Cables and an air line, 34, 26 and 8 mm thick, rise side by side through the middle of a robot's turning base joint, and this fixed pipe keeps them apart from the grease and the gears. Heights count from the base's mounting face. The pipe is held in a bore of 96 mm between 168 and 202 mm, where the bore opens in a flat face. From 218 to 326 mm a gear with a 104 mm bore spins round it at up to about 700 rpm. A lip seal for a 100 mm shaft, seated from 368 to 380 mm in the turning casting, is lowered over its top end and must keep the grease in. Plastic bushes for a bore of 84 mm protect the cables at both ends. 1,500 a year.

The pipe is both a cable duct and a seal track. It is turned from C45 tube, induction hardened to at least 45 HRC from 365 to 377 mm, and then ground there and where it is pressed in. The lip runs at about 371 mm, in the middle of the hardened band. S355 tube would do for the duct but is too soft for the track: it has at most about 190 HB, and a lip needs 45 HRC, about 420 HB, or it wears a groove and lets the grease out.

- **Foot:** 96.08 mm over 32 mm of length, a press fit in the 96 bore.
- **Shoulder:** above 202 mm the outside steps up to 100 mm. The 2 mm ledge lands on the base's flat face and sets the height.
- **Track:** the same 100 mm runs on up to the seal. It passes the spinning gear with 2 mm to spare on each side.
- **Top:** the pipe ends at 383 mm, just above the seal. A 30° cone down to 94 mm spreads the lip as the turret comes down, and stays clear of the place where the lip runs.
- **Bore:** 84 mm throughout, to suit the bushes. The wall is 8 mm, and 6 mm at the foot.

The model, in CadQuery:

```python
"""Cable pipe."""

import math
import cadquery as cq

PRESS = 0.08
LEAD_IN = 0.5
CONE_ANGLE = 30  # the long lead-in through a lip seal (ISO 6194) or into a spline

BASE_H = 208
BASE_DECK = 168
PIPE_BORE, PIPE_FOOT, PIPE_TOP = 84, BASE_DECK + 2, 383

foot_r, pipe_r, cone_r, bore_r = (96 + PRESS) / 2, 100 / 2, 94 / 2, PIPE_BORE / 2
shoulder = BASE_H - 6
cone_length = (pipe_r - cone_r) / math.tan(math.radians(CONE_ANGLE))

# C45, induction hardened to at least 45 HRC from z = 365 to 377, where the seal's lip runs, and then ground
result = (
    cq.Workplane("XZ")
    .polyline([
        # outside
        (foot_r - LEAD_IN, PIPE_FOOT),
        (foot_r, PIPE_FOOT + LEAD_IN),
        (foot_r, shoulder),
        (pipe_r - LEAD_IN, shoulder),
        (pipe_r, shoulder + LEAD_IN),
        (pipe_r, PIPE_TOP - cone_length),
        (cone_r, PIPE_TOP),
        # bore
        (bore_r + LEAD_IN, PIPE_TOP),
        (bore_r, PIPE_TOP - LEAD_IN),
        (bore_r, PIPE_FOOT + LEAD_IN),
        (bore_r + LEAD_IN, PIPE_FOOT),
    ])
    .close()
    .revolve(360, (0, 0, 0), (0, 1, 0))
)
```
